Half of a hollow float that keeps a pool cleaner's guard ring upright, this part should lift at least 0.5 N at up to 2.5 m depth and never leak. The seam plane is the datum and z runs outward along the float's axis. The other half enters with a round tongue of outer radius 32.65 and length 2.5 mm, which is meant to melt into this part as the two are spun together. On the axis, a pin of the ring, 5.4 in diameter and 12 long, reaches in from a collar at z = 25.1; the ring is sprung open to let it in. A brace passes round the float at radius 52. The water is chlorinated and the sun strong. 30,000 are needed a year.

PP is lighter than water, welds well and shrugs off chlorine, so a moulded PP cup suits. Strong sun turns plain PP brittle, and a cracked cup leaks, so it must be a UV-stabilised grade. It is round because the halves are joined by spinning.

At 68 mm across and 25 deep, with a 14 mm edge radius, it displaces about 83 cm³. Its 3.5 mm walls weigh some 21 g, which leaves 0.6 N of lift. At 2.5 m the water presses with only 0.025 MPa.

The rebate has a radius of 32.5, so 0.15 mm a side melts off the tongue. It is 3 mm deep, and the last 0.5 takes the flash. A small band outside thickens the wall round the weld.

The ring's pin sits in a blind socket, 12.3 mm deep and 0.1 mm clear a side, moulded as a post inside the cup. Being blind, it leaves the air space closed whatever the pin does.

CAD program (build123d, mm):

```python
"""Float half with rebate."""

from build123d import *

PLAY = 0.3  # by which the socket is deeper than the pin is long
SEAM = 0.1  # a side, between the pin and its socket
LEAD_IN = 0.6
PIN_D, PIN_LENGTH = 5.4, 12  # the braced hoop is sprung open so far, with some 45 N, to take the float
FLOAT_D, FLOAT_W, FLOAT_EDGE, FLOAT_BAND, FLOAT_BAND_W = 68, 50, 14, 0.8, 2.4
FLOAT_WALL, FLOAT_STEP_R, FLOAT_STEP_H = 3.5, 32.5, 2.5  # its wall, and the step of its shear weld
WELD_SHEAR, FLASH_TRAP = 0.15, 0.5  # what melts off the tongue, a side; the room for it at the tongue's end


def turned(points, origin=0.0):
    """An outline of (radius, z) revolved about z; origin is the station at which the piece has its z = 0."""
    with BuildPart() as part:
        with BuildSketch(Plane.XZ):
            Polygon(*((r, z - origin) for r, z in points), align=None)
        revolve(axis=Axis.Z)
    return part.part


def float_half():
    """A cup on z = 0 with a plain, blind socket for the ring's pin and a band at its seam."""
    r, top, socket = FLOAT_D / 2, FLOAT_W / 2, PIN_D / 2 + SEAM
    with BuildPart() as cup:
        with BuildSketch(Plane.XZ) as outside:
            Polygon((0, 0), (r + FLOAT_BAND, 0), (r + FLOAT_BAND, FLOAT_BAND_W / 2), (r + 0.2, FLOAT_BAND_W / 2 + 0.6), (r - 0.3, top), (0, top), align=None)
            fillet(outside.vertices().group_by(Axis.Y)[-1].sort_by(Axis.X)[-1], FLOAT_EDGE)
        revolve(axis=Axis.Z)
        floor = top - PIN_LENGTH - PLAY
        with BuildSketch(Plane.XZ) as inside:
            Polygon((0, 0), (r + 0.2 - FLOAT_WALL, 0), (r - 0.3 - FLOAT_WALL, top - FLOAT_WALL), (socket + 2.3, top - FLOAT_WALL), (socket + 2, floor - 2), (0, floor - 2), align=None)
            root, corner = inside.vertices().group_by(Axis.Y)[-1].sort_by(Axis.X)
            fillet(corner, FLOAT_EDGE - FLOAT_WALL)
            fillet(inside.vertices().sort_by_distance(root)[0], 1)
        revolve(axis=Axis.Z, mode=Mode.SUBTRACT)
        add(turned([(0, floor), (socket - SEAM, floor), (socket + 0.03, top - LEAD_IN), (socket + LEAD_IN, top), (0, top)]), mode=Mode.SUBTRACT)
    return cup.part


with BuildPart() as half:
    add(float_half())
    add(turned([(0, 0), (FLOAT_STEP_R + WELD_SHEAR + 0.2, 0), (FLOAT_STEP_R, 0.4), (FLOAT_STEP_R, FLOAT_STEP_H + FLASH_TRAP), (0, FLOAT_STEP_H + FLASH_TRAP)]), mode=Mode.SUBTRACT)

result = half.part
```
